Two parallel beams in a rail trolley carry the bearings of its axles, and two equal spacer blocks, one on each side of the beams' centreline, have to keep them apart and in line. Bearing seats in the two beams must agree within about 0.1 mm.

The block fills the space between the beams, 56 mm, and between two end plates, 67.5 mm. Take the block's middle in both directions and the beams' centreline as datum. The beams have 5.5 mm screw holes 13 and 26 mm each way along them, and a 5.02 mm dowel hole, 8 deep, at the middle. All of these lie 27.5 mm from the centreline, and are repeated on its other side for the other block. M4 tie rods run from end plate to end plate, 21 mm from the centreline, at −20, 0 and +20 mm between the beams. The beams' edges are 33 mm from the centreline.

It's an outdoor machine, and 160 blocks are needed a year.

Length and height are set by the plates and beams: 67.5 × 56 mm. The free choice is thickness. At 16 mm the block reaches from 17 to 33 mm off the centreline, flush with the beams' edges, and holds both rows of holes.

The tie rods' 4.5 mm holes pass 6.5 mm from the line of the M5 threads, which leaves 1.75 mm of metal where they cross. Each beam face has four M5 threads, 14 deep. Their drill holes end well short of the middle, so those from opposite faces don't meet.

Screws in clearance holes can't hold 0.1 mm, so each face also has a reamed hole, 9 deep, for a pressed 5 mm dowel. A beam could still turn about one dowel, but not about two: those of the two blocks lie 55 mm apart.

Flat bar of 6061-T6 suits this: it is faced, drilled, tapped and reamed from four sides, then anodised.

CAD program (CadQuery, mm):

```python
"""Beam spacer.

x runs along the beams and y from beam to beam, both from the block's middle.
z = 0 is the face 17 mm from the beams' centreline, and z runs away from that line.
"""

import math
import cadquery as cq

CLEAR = {4: 4.5, 5: 5.5, 6: 6.6, 8: 9}
TAP_DRILL = {5: 4.2, 8: 6.8}
SCREW = 5  # all button heads are M5; those in tapped holes take thread locker and 4 N m
TAP_DEPTH = 14
DRILL_DEPTH = 18
BODY_L = 67.5  # clear between the end plates
BEAM_MID_W = 66
BEAM_GAP = 56
BEAM_SCREW_A = 27.5
BEAM_SCREW_Y = (-26, -13, 13, 26)
BLOCK_T = 16
BLOCK_A = (BEAM_MID_W - BLOCK_T) / 2
BEAM_TIE = 4
BEAM_TIE_A = 21
BEAM_TIE_B = (-20, 0, 20)
DOWEL_D = 5
DOWEL_IN_BLOCK = 9
REAM_STOCK, REAM_RUN_OUT = 0.2, 1.5


def blind_hole(d, depth, drill, drill_depth):
    """Down from z = 0: the tapped or reamed length, the drill's hole below it and the drill's point."""
    point = drill_depth + drill / 2 / math.tan(math.radians(59))
    return (
        cq.Workplane("XZ")
        .polyline([(0, 0), (d / 2, 0), (d / 2, -depth), (drill / 2, -depth), (drill / 2, -drill_depth), (0, -point)])
        .close()
        .revolve(360, (0, 0), (0, 1))
        .val()
    )


def tapped_hole():
    return blind_hole(SCREW, TAP_DEPTH, TAP_DRILL[SCREW], DRILL_DEPTH)


def dowel_hole(d, depth):
    return blind_hole(d, depth, DOWEL_D - REAM_STOCK, depth + REAM_RUN_OUT)


BLOCK_SCREW_Z = BLOCK_T / 2 + BEAM_SCREW_A - BLOCK_A
BLOCK_TIE_Z = BLOCK_T / 2 + BEAM_TIE_A - BLOCK_A

block = cq.Workplane("XY").box(BODY_L, BEAM_GAP, BLOCK_T, centered=(True, True, False))

ties = (
    cq.Workplane("YZ", origin=(0, 0, BLOCK_TIE_Z))
    .pushPoints([(b, 0) for b in BEAM_TIE_B])
    .circle(CLEAR[BEAM_TIE] / 2)
    .extrude(BODY_L, both=True)
)
block = block.cut(ties)

screw_hole = tapped_hole()
pin_hole = dowel_hole(DOWEL_D, DOWEL_IN_BLOCK)
for side in (-1, 1):
    face = cq.Workplane(cq.Plane((0, side * BEAM_GAP / 2, BLOCK_SCREW_Z), (1, 0, 0), (0, side, 0)))
    screws = face.pushPoints([(y, 0) for y in BEAM_SCREW_Y]).eachpoint(lambda loc: screw_hole.moved(loc))
    dowel = face.pushPoints([(0, 0)]).eachpoint(lambda loc: pin_hole.moved(loc))
    block = block.cut(screws).cut(dowel)

result = block
```
